A robot's connector box has a spare opening in its side for a socket that some customers add later. Until then something must close it.
- Opening: 26 mm wide, 24 mm high, in a painted 1.5 mm sheet wall
- Two M3 nuts are fixed in the wall, 19.5 mm above and below the opening's centre
- It must come off from outside with one key
- Nothing may stand more than 3 mm off the wall or catch a sleeve
- Indoor air, no load
- 200 a year

A flat plate is enough: 5052 aluminium, cut by laser, countersunk in a jig and painted to match the box. It is 40 × 49 mm, so it overlaps the opening by 7 mm at the sides and 12.5 mm above and below, and leaves 5 mm from each screw's centre to the edge.

The thickness follows from the screws. Flush M3 heads need a countersink 1.66 mm deep. In 2 mm sheet that leaves a short straight land below the cone; in 1.5 mm sheet the cone would break through. The plate then stands 2 mm off the wall with nothing proud of it, and its 2 mm corner radii keep it from catching.

CAD program (OpenSCAD, mm):

```openscad
// Blanking plate.

$fn = 96;
eps = 0.3;

SCREW = 3;
CLEARANCE = 3.4;
BLANK = [40, 49, 2];
BLANK_PITCH = 39;
BLANK_CORNER = 2;

BLANK_SCREWS = [for (way = [1, -1]) [0, way * BLANK_PITCH / 2]];

// Countersunk screw hole, going down from z = 0.
module countersunk(m, clearance, depth) {
    d = 2.24 * m;
    sink = (d - clearance) / 2;
    rotate_extrude()
        polygon([
            [0, eps],
            [d / 2, eps],
            [d / 2, 0],
            [clearance / 2, -sink],
            [clearance / 2, -depth - eps],
            [0, -depth - eps]
        ]);
}

// Closes the box's opening for a further socket.
module blanking_plate() {
    difference() {
        linear_extrude(BLANK[2])
            offset(r = BLANK_CORNER)
                offset(delta = -BLANK_CORNER)
                    square([BLANK[0], BLANK[1]], center = true);
        for (p = BLANK_SCREWS)
            translate([p[0], p[1], BLANK[2]])
                countersunk(SCREW, CLEARANCE, BLANK[2]);
    }
}

blanking_plate();
```
